The free end of a robot's brush roller needs a bearing holder that the owner can lift out with the roller, without tools, to clear hair.

Datum: the roller's axis; z runs outboard. A felt ring on the roller, 16 mm wide and 0.5 mm thick, ends at z −0.1, and the tunnel that takes the holder begins at z 4. The tunnel is 13.6 mm wide, with its roof 6.7 mm above the axis. It is open below, where a rib 6.55 mm under the axis closes it once the guard is on. Another rib of the guard stands at z 10.2 and keeps the roller's far end in its drive, a square socket that it enters by 4.2 mm. With the guard off, the tunnel is free to z 15.6. A ball bearing 684 (9 mm outside, 4 mm wide) lies from z 1 to 5, and the roller's 4 mm pin ends at z 6. The roller turns at 930 rpm. If it jams, up to 17 N can come on this end. Dust and hair surround it. 100,000 a year.

A round holder could creep round with the bearing. A square one of 13 mm can't turn in its tunnel and needs no screw. Once the guard is off, the owner slides the roller just over 4.2 mm outboard, out of its drive, and the cap comes out downward with it.

I mould it in acetal, which slides well against the tunnel's walls and is springy enough for a press fit. The bearing's seat is 8.92 mm, 0.08 mm tight, with a tapered mouth. It is 5 mm deep, so the bearing stops on a shoulder. The thinnest wall round it is about 2 mm, ample for 17 N.

Behind the shoulder a 7 mm pocket reaches to z 8.2 and leaves the pin 2.2 mm of room. The outer end stays closed, so no hair enters from there. At 10 mm long the cap has 0.2 mm of end play, and 5.6 mm of room to slide once the guard is off. The roller has less: its felt ring is wider than the tunnel and meets the wall round the mouth after about 4 mm. The last 0.2 mm or so that frees the drive squeezes the felt, which a push by hand does.

The part in FreeCAD (millimetres):

```python
"""Roller cap."""

import math

import FreeCAD as App
import Part
from FreeCAD import Vector

DRAFT = 0.6
CAP = 13


def square(width, radius, z):
    """A closed wire around a square with rounded corners, centred on the z axis."""
    c = width / 2 - radius
    arcs = []
    for i, (x, y) in enumerate([(c, c), (-c, c), (-c, -c), (c, -c)]):
        circle = Part.Circle(Vector(x, y, z), Vector(0, 0, 1), radius)
        arcs.append(Part.ArcOfCircle(circle, i * math.pi / 2, (i + 1) * math.pi / 2))
    edges = []
    for i, arc in enumerate(arcs):
        edges.append(arc.toShape())
        edges.append(Part.LineSegment(arc.EndPoint, arcs[(i + 1) % 4].StartPoint).toShape())
    return Part.Wire(edges)


def narrowing(length):
    """How far a drafted side moves in over a length."""
    return length * math.tan(math.radians(DRAFT))


def bore(diameter, start, end):
    """A seat without draft."""
    return Part.makeCylinder(diameter / 2, end - start, Vector(0, 0, start))


def lead_in(diameter, mouth, length=0.6):
    """A taper in the mouth of a hole."""
    return Part.makeCone((diameter + length) / 2, diameter / 2 - 0.01, length, Vector(0, 0, mouth))


def pocket(diameter, start, end):
    """A round pocket, narrowing by the draft on the way."""
    depth = end - start
    return Part.makeCone(diameter / 2, diameter / 2 - narrowing(depth), depth, Vector(0, 0, start))


inset = narrowing(10)
cap = Part.makeLoft([square(CAP, 1.5, 0), square(CAP - 2 * inset, 1.5 - inset, 10)], True, True)
cap = cap.cut(bore(8.92, 0, 5))  # seat for bearing 684
cap = cap.cut(lead_in(8.92, 0))
cap = cap.cut(pocket(7, 5, 8.2))

result = cap
Part.show(result)
```
